At the root of a prosthetic thumb the drive's metal block would show and catch dirt, and this white cover, soft to the touch, hides its back and sides between the thumb's sleeve and the dome that the thumb turns in. Taking the thumb's hinge as datum: the block is 8.8 mm wide and reaches 13.6 mm behind the hinge; from 5.7 mm up it becomes an 11.4 mm tube centred 9 mm behind; two fixed cheeks, 11.4 mm apart over their outsides, stand at the hinge, with square corners 3.2 mm behind it and 3.2 mm above and below; and a 1.8 mm cable runs up one side. The sleeve begins 11.5 mm up with a section 15.4 mm wide that reaches 17 mm behind the hinge. The thumb turns 78°, and the cover has to go on after the thumb is mounted.

Because the thumb is already on its hinge, a closed ring cannot be slipped round its block. The cover is therefore open at the front: it ends 3.7 mm behind the hinge, is pushed on from behind and is bonded to the block.

It is pressed in silicone like the sleeve above it, so that colour and feel match. At the top it has nearly the sleeve's section and stops 0.4 mm short of it, which leaves a fine, even seam. Downward it narrows to 13 mm in width, so that it can turn inside the dome.

The inside follows the metal: a straight-sided pocket for the block, a rounded one for the tube, and room for the cheeks, which stand still while the cover turns past them. On one side the pocket is 0.9 mm wider for the cable. The wall behind the block is about 3 mm at its thickest and runs out to 0.7 mm at the lower edge. Toward the front the sides thin out: with the front edge 3.2 mm behind the hinge, level with the cheeks' back, they would have under 0.4 mm beside the cable, and nothing at the two lower corners. So the edge lies 0.5 mm further back, and its lower corners are bevelled by 1.2 mm. Where the lower edge passes the block's two back corners, a rounder outside would leave under 0.2 mm. There it is filled out by up to 0.6 mm, fading out 2 mm higher up, and the dome's designer is asked to widen the dome's hollow by as much. This leaves at least 0.5 mm everywhere; in thinner places the silicone would not fill the mould soundly and would tear.

Each side has a groove that runs 3.8 mm down from the top edge, where the seam meets the dome. A notch right through the 1.9 mm wall would show the metal tube and let dirt settle there, which the cover is meant to prevent. The groove is therefore only 1 mm deep from the outside, so that 0.9 mm of silicone stays over the tube.

The part in build123d (millimetres):

```python
"""Thumb root cap."""

import math
from bisect import bisect
from itertools import accumulate
from build123d import *

MODULE = 0.5
TEETH = 23
SHIFT = 0.5
WORM_PITCH_D = 6
MOTOR_X = -(MODULE * (TEETH + 2 * SHIFT) + WORM_PITCH_D) / 2
TUBE_Z = 5.7
BLOCK_W = 8.8
BLOCK_BACK = -13.1
LID_T = 0.46
CLEVIS_W = 11.4
THUMB_SEAM = 11.3
ROOT_CAP_FRONT, FRONT_BEVEL = -3.7, 1.2  # further forward, and at the lower corners, the sides would run out
NICK_X, NICK_W, NICK_DEPTH, NICK_FLOOR = -8.3, 2.6, 4, 6.65  # a groove in each side of the cap, where the seam meets the dome; its floor covers the tube
ROOT_CAP = [(-3.4, -14.3, -1, -6.5, 6.5, 5.2, 2.8), (-1.5, -15.3, 0, -7.1, 7.1, 2.8, 2.8), (2.5, -16.6, 0.4, -7.6, 7.6, 2.4, 2.8), (THUMB_SEAM - 0.2, -17, 0.6, -7.7, 7.7, 2.4, 2.8)]  # the lowest row is fuller at the back, to cover the block's corners
CUT = Mode.SUBTRACT


def belt(*wheels):
    """The face inside a belt laid anticlockwise round (x, y, radius); a negative radius is hollow, none is a corner."""
    wheels = [(Vector(w[0], w[1]), w[2] if len(w) > 2 else 0) for w in wheels]
    runs = []
    for (a, ra), (b, rb) in zip(wheels, wheels[1:] + wheels[:1]):
        angle = math.atan2((b - a).Y, (b - a).X) - math.acos((ra - rb) / (b - a).length)
        out = Vector(math.cos(angle), math.sin(angle))
        runs.append((a + out * ra, b + out * rb))
    edges = []
    for (p, q), (r, _) in zip(runs, runs[1:] + runs[:1]):
        edges.append(Edge.make_line(p, q))
        if (r - q).length > 1e-6:
            edges.append(Edge.make_tangent_arc(q, q - p, r))
    return Face(Wire(edges))


def across(profile, width, y=0.0):
    """A side profile (x, z), extruded along y about its middle."""
    return Solid.extrude(Plane.XZ.offset(-y - width / 2) * profile, (0, -width, 0))


def upward(profile, z0, z1):
    """A plan (x, y), extruded along z."""
    return Solid.extrude(Plane.XY.offset(z0) * profile, (0, 0, z1 - z0))


def slab(u0, u1, v0, v1, r=0.0):
    """A rectangle by its sides, with corners of radius r."""
    return belt((u1 - r, v0 + r, r), (u1 - r, v1 - r, r), (u0 + r, v1 - r, r), (u0 + r, v0 + r, r))


def eased(rows, count):
    """Rows at even steps on curves that pass through the given ones without overshoot."""
    steps = [math.hypot(b[0] - a[0], max(abs(v - u) for u, v in zip(a[1:5], b[1:5]))) for a, b in zip(rows, rows[1:])]
    rates = [[(v - u) / h for u, v in zip(a, b)] for a, b, h in zip(rows, rows[1:], steps)]
    slopes = [rates[0], *([2 * p * q / (p + q) if p * q > 0 else 0 for p, q in zip(a, b)] for a, b in zip(rates, rates[1:])), rates[-1]]
    out = []
    for i in range(count):
        s, k = i * sum(steps) / (count - 1), 0
        while k < len(steps) - 1 and s > steps[k]:
            s, k = s - steps[k], k + 1
        t, h = s / steps[k], steps[k]
        out.append([(1 + 2 * t) * (1 - t) ** 2 * a + t * (1 - t) ** 2 * h * p + t * t * (3 - 2 * t) * b + t * t * (t - 1) * h * q for a, b, p, q in zip(rows[k], rows[k + 1], slopes[k], slopes[k + 1])])
    return out


def girth(row, count, roundness=None):
    """Evenly spaced points round one row's section."""
    z, x0, x1, y0, y1, back, front = row
    fine = []
    for k in range(721):
        c, s = math.cos(math.radians(k / 2)), math.sin(math.radians(k / 2))
        n = front if c > 0 else back
        u, v = math.copysign(round(abs(c), 12) ** (2 / (roundness or n)), c), math.copysign(round(abs(s), 12) ** (2 / n), s)
        fine.append(Vector((x0 + x1 + (x1 - x0) * u) / 2, (y0 + y1 + (y1 - y0) * v) / 2, z))
    run = [0, *accumulate((b - a).length for a, b in zip(fine, fine[1:]))]
    spots = [(bisect(run, s := run[-1] * k / count) - 1, s) for k in range(count)]
    return [fine[i] + (fine[i + 1] - fine[i]) * ((s - run[i]) / (run[i + 1] - run[i])) for i, s in spots]


def lofted(sections):
    return Solid.make_loft([Wire([Edge.make_spline(points, periodic=True, parameters=list(range(len(points) + 1)))]) for points in sections])


def skin(rows, count=18, points=24):
    return lofted([girth(row, points) for row in eased(rows, count)])


def root_cap_room():
    with BuildPart() as room:
        half = CLEVIS_W / 2 + 0.05
        add(upward(slab(BLOCK_BACK - LID_T, 0, -BLOCK_W / 2, BLOCK_W / 2), -8, TUBE_Z))
        add(upward(belt((MOTOR_X, 0, half), (8, -half), (8, half)), TUBE_Z, 14))
        add(upward(slab(-5, 8, -half, half), -8, TUBE_Z))  # the fixed cheeks, whose corners pass 4.5 mm from the hinge
        add(upward(slab(-5.2, 8, 0, half + 0.9, 1), 4, 14))  # the cable
    return room.part


def root_cap_outer():
    with BuildPart() as body:
        add(skin(ROOT_CAP, 10))
        low = ROOT_CAP[0][0]
        add(across(belt((ROOT_CAP_FRONT - FRONT_BEVEL - 1, low - 1), (10, low - 1), (10, 20), (ROOT_CAP_FRONT, 20), (ROOT_CAP_FRONT, low + FRONT_BEVEL)), 20), mode=CUT)
        for side in (-1, 1):
            add(across(belt((NICK_X - NICK_W, THUMB_SEAM), (NICK_X, THUMB_SEAM - NICK_DEPTH), (NICK_X + NICK_W / 2, THUMB_SEAM)), 4, side * (NICK_FLOOR + 2)), mode=CUT)
    return body.part


with BuildPart() as cap:
    add(root_cap_outer())
    add(root_cap_room(), mode=CUT)

result = cap.part
```
